The front of an orthosis's foot needs a cover over the wearer's toes. It joins a flat foam sole and laps over a rigid heel tray. Lengths run forward from the ankle axis, heights up from the sole's top face.

- The sole's edge lies 58.5 mm to each side of its middle at 98 mm, 56.5 mm at 164 mm and 46.5 mm at 206 mm, and ends at 245.5 mm. Its middle drifts outward from 2 to 12 mm on the way.
- The tray reaches forward to 120 mm and is 106 mm wide, its middle 3 mm outward; the cover goes over it.
- The instep needs 55 mm of height at 98 mm.
- The toes must bend freely at push-off, thousands of times a day.
- It carries no load beyond holding its shape, and must be replaceable by hand sewing.
- Number a year: 3.

Free bending at push-off rules out a rigid cap, which would either block the toes or crack at the bend. I use cloth 1.5 mm thick, stretched over a last, turned outward along its lower edge and trimmed. The last is a single block, and serves every cover.

The cover begins at 96 mm, so it overlaps the tray by 24 mm and leaves no gap at the joint. There its wall is 114 mm wide outside and 111 mm inside, which passes over the 106 mm tray.

Its height falls from about 62 mm at the mouth to 36 mm at 164 mm and 12 mm at the tip, like the foot's own line. It turns outward with the sole.

The bottom is open, and the cover's wall stands 1.5 mm inside the edge that the brief gives the sole. Cloth that ended there would leave nothing on that margin to sew through, and 1.5 mm of foam would tear at the stitches. So the cloth turns outward at its foot, in an edge about 6 mm wide that lies flat on the sole. I ask the designer of the sole and the outsole to bring both 4.5 mm further out to carry it, at full width from the mouth at 96 mm: 63 mm to each side of the middle at 98 mm, 61 mm at 164 mm and 51 mm at 206 mm, with the end at 250 mm. Sewn over that edge by hand, with stitches that enter 4 mm in and leave through the sole's side, a worn cover can be unpicked and replaced.

CAD program (CadQuery, mm):

```python
"""Forefoot cover. Cloth, so that the toes bend at push-off.

Origin on the ankle axis, in the middle of the leg: x forward, y up, z outward. The sole's top face is at y = -67."""

import math
import cadquery as cq

ANKLE_H = 75
SOLE_T = 5
OUTSOLE_T = 3
TOE_ROWS = [(76, 56, 69, 2), (98, 57, 62, 2), (120, 57, 54, 4), (142, 57, 45, 7), (164, 55, 36, 10), (186, 51, 28, 12), (206, 45, 22, 12), (224, 37, 18, 11), (238, 23, 15, 10), (244, 7, 12, 10)]
TOE_LEANS = [20, 45, 70]            # how far the wall has turned toward the tip, at the last rows
TOE_MOUTH = 96
CLOTH_T = 1.5
EDGE_W = 6                          # turned outward on the sole, and sewn to it


def polar(r, angle):
    return (r * math.cos(math.radians(angle)), r * math.sin(math.radians(angle)))


FLOOR_Y = -ANKLE_H
SOLE_Y = FLOOR_Y + OUTSOLE_T
TRAY_Y = SOLE_Y + SOLE_T


def toe_section(x, half, height, out, skirt):
    """Across the forefoot: an arch that stands on the sole, and runs on below it by skirt."""
    side = [(half, 0), (0.97 * half, 0.3 * height), (0.86 * half, 0.6 * height), (0.52 * half, 0.9 * height)]
    points = [(y, z) for z, y in side + [(0, height)] + [(-z, y) for z, y in side[::-1]]]
    return (
        cq.Workplane("YZ", origin=(x, TRAY_Y, out))
        .spline(points, parameters=[0, 0.8, 1.6, 2.7, 3.9, 5.1, 6.2, 7, 7.8])
        .lineTo(-skirt, -half)
        .lineTo(-skirt, half)
        .close()
        .val()
    )


def toe_last():
    """The room in the forefoot cover."""
    walls = [polar(CLOTH_T, lean) for lean in [0] * (len(TOE_ROWS) - len(TOE_LEANS)) + TOE_LEANS]
    rows = [(x - along, half - across, height - across, out) for (x, half, height, out), (across, along) in zip(TOE_ROWS, walls)]
    return cq.Workplane(obj=cq.Solid.makeLoft([toe_section(*row, 10) for row in rows]))


def edge_corners():
    """The turned-out edge from above, as (across, along): level with the widened sole's edge, and running on behind the mouth, where it is cut off."""
    rows = [(TOE_MOUTH - EDGE_W, *TOE_ROWS[1][1:]), *TOE_ROWS[1:]]
    outer_side, inner_side = [[(out + side * (half + EDGE_W), x + EDGE_W * (x > TOE_ROWS[-4][0])) for x, half, _, out in rows] for side in (1, -1)]
    return outer_side + inner_side[::-1]


edge = (
    cq.Workplane("ZX", origin=(0, TRAY_Y + CLOTH_T, 0))
    .polyline(edge_corners())
    .close()
    .extrude(-2 * CLOTH_T)                                      # the box below trims it to the sole's top face
)
room = cq.Workplane("XY", origin=(TOE_MOUTH, TRAY_Y, 0)).box(200, 100, 200, centered=(False, False, True))

result = (
    cq.Workplane(obj=cq.Solid.makeLoft([toe_section(*row, 5) for row in TOE_ROWS]))
    .union(edge, clean=False)
    .cut(toe_last())
    .intersect(room)
)
```
